- Carries the fixed head of a running robot on its torso.
- Below: a flat deck, 8 mm thick, with four M4 threads on a 50 mm circle.
- Above: a flat platform whose underside lies 62 mm over the deck. It is held by four M4 screws on a 29 mm circle, which reach 8 mm into the post. Both circles share one vertical axis and have their screws at 45° to straight ahead.
- The head weighs up to 2 kg, with its centre 60 mm above the post. Landings shake it with 3 g in any direction.
- A neck cover surrounds the post, 70 mm across inside at its neck. In its top 14 mm two screw bosses, left and right of the post, leave 55 mm between them.
- The foot's screws are driven from above, before the platform goes on.
- 30 a year, indoors.

Strength hardly matters here. Three g on 2 kg is 59 N, and 122 mm above the deck it bends the foot with 7.2 N m. On a tube of 38 x 20 mm that is 1.4 MPa. The screws set the sizes instead.

A round post can be turned from bar in 7075, then drilled and tapped. The upper threads lie on 29 mm, the middle of a wall between 20 and 38 mm, so each M4 has 2.5 mm of metal on both sides. They are 11 mm deep for the 8 mm that the screws reach in. The 20 mm bore takes out weight where it does nothing.

The foot spreads to 59 mm and is 5 mm thick. On the 50 mm circle a 7 mm screw head then stands 2.5 mm clear of the post, and a straight key reaches it from above. An M4 x 12 has 7 mm left for the deck.

The model, in FreeCAD:

```python
"""Neck post, drawn in its place on the torso: z is up and y back, the deck's top lies at z = 372, and the post's axis at x = 0, y = -6."""

import math
import FreeCAD as App
import Part
from FreeCAD import Vector

NECK_Y = -6
CLEAR = {2: 2.2, 2.5: 2.9, 3: 3.4, 4: 4.5, 5: 5.5}
TAP_DEPTH = 11  # of blind M4 holes
FOUR = (45, 135, 225, 315)


def around(d, angles, at=(0, 0)):
    return [(at[0] + d / 2 * math.cos(math.radians(a)), at[1] + d / 2 * math.sin(math.radians(a))) for a in angles]


TOP_Z = (364, 372)
PLATFORM_Z = (434, 440)
NECK_AT = (0, NECK_Y)
NECK_FOOT_SCREWS = around(50, FOUR, NECK_AT)
NECK_TOP_SCREWS = around(29, FOUR, NECK_AT)


def discs(d, spots, a, b):
    """Upright cylinders of diameter d at the spots, from z = a to z = b."""
    return [Part.makeCylinder(d / 2, b - a, Vector(x, y, a)) for x, y in spots]


flange = discs(59, [NECK_AT], TOP_Z[1], TOP_Z[1] + 5)[0]
post = discs(38, [NECK_AT], TOP_Z[1] + 5, PLATFORM_Z[0] - 0.5)[0]
rim = Part.makeCone(38 / 2, 37 / 2, 0.5, Vector(*NECK_AT, PLATFORM_Z[0] - 0.5))
part = flange.multiFuse([post, rim]).removeSplitter()

bore = discs(20, [NECK_AT], TOP_Z[1] - 1, PLATFORM_Z[0] + 1)
foot_holes = discs(CLEAR[4], NECK_FOOT_SCREWS, TOP_Z[1] - 1, TOP_Z[1] + 5 + 1)
top_holes = discs(4, NECK_TOP_SCREWS, PLATFORM_Z[0] - TAP_DEPTH, PLATFORM_Z[0] + 1)

result = part.cut(bore + foot_holes + top_holes)
Part.show(result)
```
